This is the axle of a small free wheel under a pool robot, pushed in by hand at assembly. Measured from the wheel's middle plane, the two fork legs stand from 8.7 to 11.8 mm on either side, one with a 7.75 mm hole and the other with a 6.45 mm hole; between them turns a hub 16.8 mm long with a bore of at least 7.8 mm, at about 110 rpm under water with grit about. The worst load is 75 N, when the full robot is set down on one wheel. The yearly need is 200,000.

Under water a steel pin would need a corrosion-proof grade and a separate clip. One acetal moulding is axle, head and fastener together.

The shank is 7.5 mm where the wheel turns and 6.2 mm in the far leg. The barbs measure 7.4 mm, so they pass the near hole and the hub without being squeezed and spring in only at the last hole. Behind it they overlap the leg by about 0.5 mm a side.

For that the end is split by a slot 2.0 mm wide at the middle and 2.1 mm at the surface. The barbs are 4.8 mm wide, and their corners meet the round hole first, so each half bends √(3.7² − 2.4²) − √(3.225² − 2.4²) = 0.66 mm over 11 mm. The outer skin of its D-shaped section lies about 1.6 mm from the neutral axis, which gives a strain of roughly 3 × 1.6 × 0.66 / 11² = 2.6%. Acetal bears that in a single snap. A second slot in the rest of the shank avoids a thick solid core. The pin lies in the parting face, and both slots are drawn across it.

The 12.6 mm head stops it against the near leg. The split end is the weak place in bending, so the 75 N case should be tested on it.

CAD program (CadQuery, mm):

```python
"""Wheel pin."""

import cadquery as cq

DRAFT = 1
FORK_IN = 8.3
AXLE_D, AXLE_TIP, PIN_SEAT = 7.5, 6.2, 12.1


def make_wheel_pin():
    """A split pin along z, with its head on top; its barbs catch behind the fork's far leg."""
    r, tip, head, step = AXLE_D / 2, AXLE_TIP / 2, 6.3, 0.3 - FORK_IN
    pin = (
        cq.Workplane("XZ")
        .polyline([
            (0, PIN_SEAT + 3), (head - 0.6, PIN_SEAT + 2.7), (head, PIN_SEAT + 2), (head, PIN_SEAT + 0.1),
            (r, PIN_SEAT), (r, step + 0.5),
            (tip, step), (tip, -PIN_SEAT),
            (r - 0.05, -PIN_SEAT - 0.02), (r - 0.05, -PIN_SEAT - 0.6),
            (tip - 0.6, -PIN_SEAT - 3), (0, -PIN_SEAT - 3.1),
        ])
        .close()
        .revolve(360, (0, 0, 0), (0, 1, 0))
    )

    # Each slot narrows from the outside toward the axis
    side = cq.Plane(origin=(head, 0, 0), xDir=(0, 0, 1), normal=(-1, 0, 0))
    for z0, z1 in ((-PIN_SEAT - 4, -1), (1.5, PIN_SEAT - 0.5)):
        slot = (
            cq.Workplane(side)
            .center((z0 + z1) / 2, 0)
            .rect(z1 - z0, 2.2)
            .extrude(head, taper=DRAFT)
        )
        pin = pin.cut(slot).cut(slot.mirror("YZ"))

    # The barbs stand on the two legs only
    flat = (
        cq.Workplane("XY", origin=(tip - 0.7, 0, -PIN_SEAT - 4))
        .box(head - tip + 0.7, 2 * head, 4.01, centered=(False, True, False))
    )
    return pin.cut(flat).cut(flat.mirror("YZ"))


result = make_wheel_pin()
```
